This is one blade of a two-bladed drone propeller that turns counter-clockwise seen from above. It pivots on a steel sleeve of 8 mm diameter, 46 mm from the shaft, in a 14 mm gap between hub and strap. The gap also holds two friction washers, 26 mm across and 1 mm thick, and a wave washer that takes 0.7 mm. For transport the blade must swing 110 degrees each way past a hub rib 62 mm long and 14 mm wide with 2 mm corner radii, centred on the shaft. A pair lifts 93 N at 3,000 rpm and 209 N at 4,500 rpm. The next rotor's shaft is 918 mm away. Crews replace blades often, in the field; 960 are needed a year.

Spin, not lift, sizes the root. I estimate 93 g centred 190 mm from the shaft: 0.093 x 0.19 x 471² = 3.9 kN at 4,500 rpm.

A twisted blade needed 960 times a year, and cheap to replace, is a moulding; I use PA6-GF30. The tip lies 386 mm from the pivot, so two rotors clear each other by 54 mm. The chord is widest, 73 mm, at 100 mm from the pivot, and pitch falls from 17 to 7 degrees at the tip. Both edges end 0.8 mm thick, which gives the mould a parting land.

The eye is 28 mm across and fills the 11.3 mm left between the washers. Solid, it would risk voids, so one narrow groove in each face cores it and leaves a wide boss round the hole. Beside the hole about 196 mm² carry the pull, 20 MPa on average. At the hole's edge I estimate 91 MPa, close to the moist material's 110, so first blades must be spun to test. A flat on the eye takes the gate.

CAD program (build123d, mm):

```python
"""Blade CCW. The origin lies on the pivot's axis, at the eye's mid-height; x runs to the tip, and z up."""

from functools import cache
from math import radians, tan
from build123d import *

Z = Vector(0, 0, 1)
CUT = Mode.SUBTRACT
BOTH = (1, -1)
SLEEVE_HOLE = 8.2
PROP_D = 864
PIVOT_R = 46
HUB_GAP = 14
BLADE_ROOT_D = 28
PTFE_T = 1
WAVE_GAP = 0.7
BLADE_ROOT_T = HUB_GAP - 2 * PTFE_T - WAVE_GAP  # a wave washer under the blade sets its friction
EYE_GROOVE, EYE_WEB = (9.5, 11.3), 4  # the groove's radii; the wide boss inside it bears the blade's pull
BLADE = [(5, 11, -11.5, 0, 6.2, 0), (30, 13, -16, 6, 6.2, 0), (62, 21, -32, 16, 6.5, 1), (100, 25, -45, 17, 6.3, 2), (145, 24, -42, 14, 5.6, 3), (195, 21, -35, 12, 4.8, 5),
         (245, 18, -28, 10, 4.1, 7), (295, 15, -22, 9, 3.4, 9), (345, 11, -16, 8, 2.7, 12), (PROP_D / 2 - PIVOT_R, 5, -11, 7, 2, 14)]


def outline(points, plane=Plane.XY, r=0):
    """A sketch through points; r, or a point's third number, rounds the corner."""
    flat = [tuple(p[:2]) for p in points]
    if sum(a[0] * b[1] - a[1] * b[0] for a, b in zip(flat, flat[1:] + flat[:1])) < 0:
        flat.reverse()
    with BuildSketch(plane) as sketch:
        Polygon(*flat, align=None)
        for p in points:
            if radius := (p[2] if len(p) > 2 else r):
                fillet(sketch.vertices().sort_by_distance((p[0], p[1], 0))[0], radius)
    return sketch.sketch


def level(z):
    return Plane.XY.offset(z)


def across(x):
    return Plane.YZ.offset(x)


def boss(at, way, d, length, d_end=None, mode=Mode.ADD):
    """A cylinder or cone from a point along a direction."""
    with Locations(Plane(Vector(at), z_dir=way)):
        base = (Align.CENTER, Align.CENTER, Align.MIN)
        return Cone(d / 2, d_end / 2, length, align=base, mode=mode) if d_end else Cylinder(d / 2, length, align=base, mode=mode)


def bore(at, way, d, length, d_end=None):
    boss(at, way, d, length, d_end, CUT)


def through(at, way, d, length):
    bore(Vector(at) - way * (length / 2), way, d, length)


def turned(profile, arc=360, mode=Mode.ADD):
    """Revolves (radius, z) about Z."""
    revolve(outline(profile, Plane.XZ), Axis.Z, arc, mode=mode)


def handed(part, hand, plane=Plane.XZ):
    """The piece, or with hand -1 its mirror image."""
    return part if hand > 0 else mirror(part, plane)


def aerofoil(x, lead, trail, pitch, thick, rise):
    """A cambered section with a land at each edge for the mould's parting."""
    land, camber = 0.4, 0.03 * (lead - trail) * min(pitch / 7, 1)
    spots = [(0, 0), (0.04, 0.48), (0.14, 0.85), (0.32, 1), (0.55, 0.84), (0.8, 0.44), (1, 0)]
    faces = [[(y := lead + (trail - lead) * t, rise + y * tan(radians(pitch)) + 4 * camber * t * (1 - t) + s * (land + (thick / 2 - land) * f)) for t, f in spots] for s in BOTH]
    with BuildSketch(across(x)) as section:
        with BuildLine():
            Spline(faces[0])
            Line(faces[0][-1], faces[1][-1])
            Spline(faces[1][::-1])
            Line(faces[1][0], faces[0][0])
        make_face()
    return section.sketch


@cache
def make_blade(hand):
    """hand 1 turns counter-clockwise from above."""
    with BuildPart() as p:
        loft([aerofoil(*row) for row in BLADE])
        r, t = BLADE_ROOT_D / 2, BLADE_ROOT_T / 2
        turned([(0, -t), (r - 0.2, -t), (r, 0), (r - 0.2, t), (0, t)])
        through((0, 0, 0), Z, SLEEVE_HOLE, BLADE_ROOT_T)
        for s in BOTH:  # cored by one narrow groove under each washer
            with BuildSketch(level(s * t)):
                Circle(EYE_GROOVE[1])
                Circle(EYE_GROOVE[0], mode=CUT)
            extrude(amount=s * (EYE_WEB / 2 - t), taper=1.5, mode=CUT)
        split(bisect_by=across(0.2 - r))  # a flat for the gate
    return handed(p.part, hand)


result = make_blade(1)
```
